Behind a server blade's front panel, a piece must close the top, tie the corner together and ground the blade to the bay roof.

Datum: blade middle (x), panel's back face (y, negative to the rear), underside (z). The cover ends at y -18.3, and right of x 91.5 at y -19.8. M3 threads face up at z 44 at (6, -9) in the panel and (98, -5) in a lever's pivot pin. Another faces left at y -8, z 30.5, behind the tray wall, whose outer face is x -103.8 and top z 35.5.

The pivot pin can push 735 N rearward. The panel offers a 3 mm steel pin at (84, -6), rising from a lug at z 43.5 to z 44.4, with a 0.2 mm chamfer at its top.

Two conductive foam strips, 70.5 x 6.5 x 1.2 mm, lie at x -53 and 52, y -6, and want a third of squeeze. The bay roof is at z 45.3; a rail fills x below -101.5 above z 38.3. Needed: 10,000 a year.

Sheet suits a part that is all skin and holes. I take 1 mm galvanised steel, pressed in a progressive die. It runs 18 mm deep across the blade, steps down round the rail at the left and lies against the tray wall.

The foam sets the seats. A third off 1.2 mm leaves 0.8 mm, so their floor must lie at z 44.5. Two embossed recesses, 72 x 7.8 mm and 0.5 mm deep, give that. The right one also brings the sheet down on to the lug, and its foam covers the steel pin.

That pin passes through a 3.2 mm hole, only 14 mm from the pivot, so the thrust goes almost straight into the panel. Only 0.7 mm of its full diameter bears on the edge: 735 / (3 x 0.7) = 350 MPa if it takes everything, so a jam may dent the hole.

Three countersinks keep the M3 heads flush. Two lips turn down from the rear edge, 67 and 7.3 mm wide; the wide one stiffens the middle and deflects the air. The front right corner is rounded to 4 mm.

The part in CadQuery (millimetres):

```python
"""Cross strip; x and z as in the brief, but y counts from the blade's rear, so the panel's back face lies at y = FRONT."""

import math

import cadquery as cq

T, R, HEIGHT, FRONT = 1, 1, 45, 467
STRIP_PATH = [(-104.3, 26.5), (-104.3, 37), (-98, 37), (-98, 44.5), (103.5, 44.5)]
CEILING = HEIGHT - T
STRIP_START = 449
WALL_END = 447.5
RELIEF = 1.5
GASKETS = [(-53, 461), (52, 461)]
GASKET_SEAT = (72, 7.8, 0.5)
DEFLECTOR, TAB = (-28, 39, STRIP_START, 31.5), (93, 100.3, WALL_END, 39)  # the strip's lips: from x, to x, back, lower edge
M3 = 3.4
SINK_D = 5.8
SINK_DEEP = 0.7
SINK_ANGLE = 2 * math.degrees(math.atan((SINK_D - M3) / 2 / SINK_DEEP))
TOP_SCREW = (6, 458)
SIDE_SCREWS = [(459, 30.5), (459, 15.5)]
THRUST_PIN = (84, GASKETS[1][1], CEILING - GASKET_SEAT[2])
THRUST_D = 3
PIVOT = (98, 462)


def bent_strip():
    """Bent sheet along STRIP_PATH, with inside radius R."""
    (left, bottom), (_, shelf), (step, _), _, (right, _) = STRIP_PATH
    h, outer = T / 2, R + T
    return (
        cq.Workplane("XZ", origin=(0, FRONT, 0))
        .moveTo(left - h, bottom)
        .lineTo(left - h, shelf + h - outer)
        .tangentArcPoint((outer, outer))
        .lineTo(step - h - R, shelf + h)
        .tangentArcPoint((R, R))
        .lineTo(step - h, HEIGHT - outer)
        .tangentArcPoint((outer, outer))
        .lineTo(right, HEIGHT)
        .lineTo(right, CEILING)
        .lineTo(step + h + R, CEILING)
        .tangentArcPoint((-R, -R))
        .lineTo(step + h, shelf - h + outer)
        .tangentArcPoint((-outer, -outer))
        .lineTo(left + h + R, shelf - h)
        .tangentArcPoint((-R, -R))
        .lineTo(left + h, bottom)
        .close()
        .extrude(FRONT - STRIP_START)
    )


def lip(x0, x1, y, z):
    """Lip bent down from the top sheet, its lower corners rounded."""
    return (
        cq.Workplane("YZ", origin=(x0, 0, 0))
        .moveTo(y + 5, HEIGHT)
        .lineTo(y + R + T, HEIGHT)
        .tangentArcPoint((-R - T, -R - T))
        .lineTo(y, z)
        .lineTo(y + T, z)
        .lineTo(y + T, CEILING - R)
        .tangentArcPoint((R, R))
        .lineTo(y + 5, CEILING)
        .close()
        .extrude(x1 - x0)
        .edges("|Y and <Z")
        .fillet(1.5)
    )


def recesses(length, width, deep):
    """Punches for the embosses sunk into the top sheet, walls at 45 degrees."""
    rim = cq.Sketch().rect(length + 2 * deep, width + 2 * deep).vertices().fillet(1 + deep)
    return cq.Workplane("XY").pushPoints(GASKETS).placeSketch(rim).extrude(-deep, taper=45)


strip = bent_strip().edges("|Z and >X and >Y").fillet(4)

for x0, x1, y, z in (DEFLECTOR, TAB):
    relief = cq.Workplane("XY", origin=(x0 - RELIEF, STRIP_START, CEILING)).box(
        x1 - x0 + 2 * RELIEF, y + R + 2 * T - STRIP_START, T, centered=False
    )
    strip = strip.cut(relief).union(lip(x0, x1, y, z))

punches = recesses(*GASKET_SEAT)
strip = strip.union(punches.translate((0, 0, CEILING))).cut(punches.translate((0, 0, HEIGHT)))

strip = (
    strip.copyWorkplane(cq.Workplane("XY", origin=(0, 0, HEIGHT)))
    .pushPoints([TOP_SCREW, PIVOT])
    .cskHole(M3, SINK_D, SINK_ANGLE)
)
strip = (
    strip.copyWorkplane(cq.Workplane("ZY", origin=(STRIP_PATH[0][0] - T / 2, *SIDE_SCREWS[0])))
    .pushPoints([(0, 0)])
    .cskHole(M3, SINK_D, SINK_ANGLE)
)

strip = strip.cut(cq.Workplane("XY", origin=THRUST_PIN).circle(THRUST_D / 2 + 0.1).extrude(T))

result = strip
```
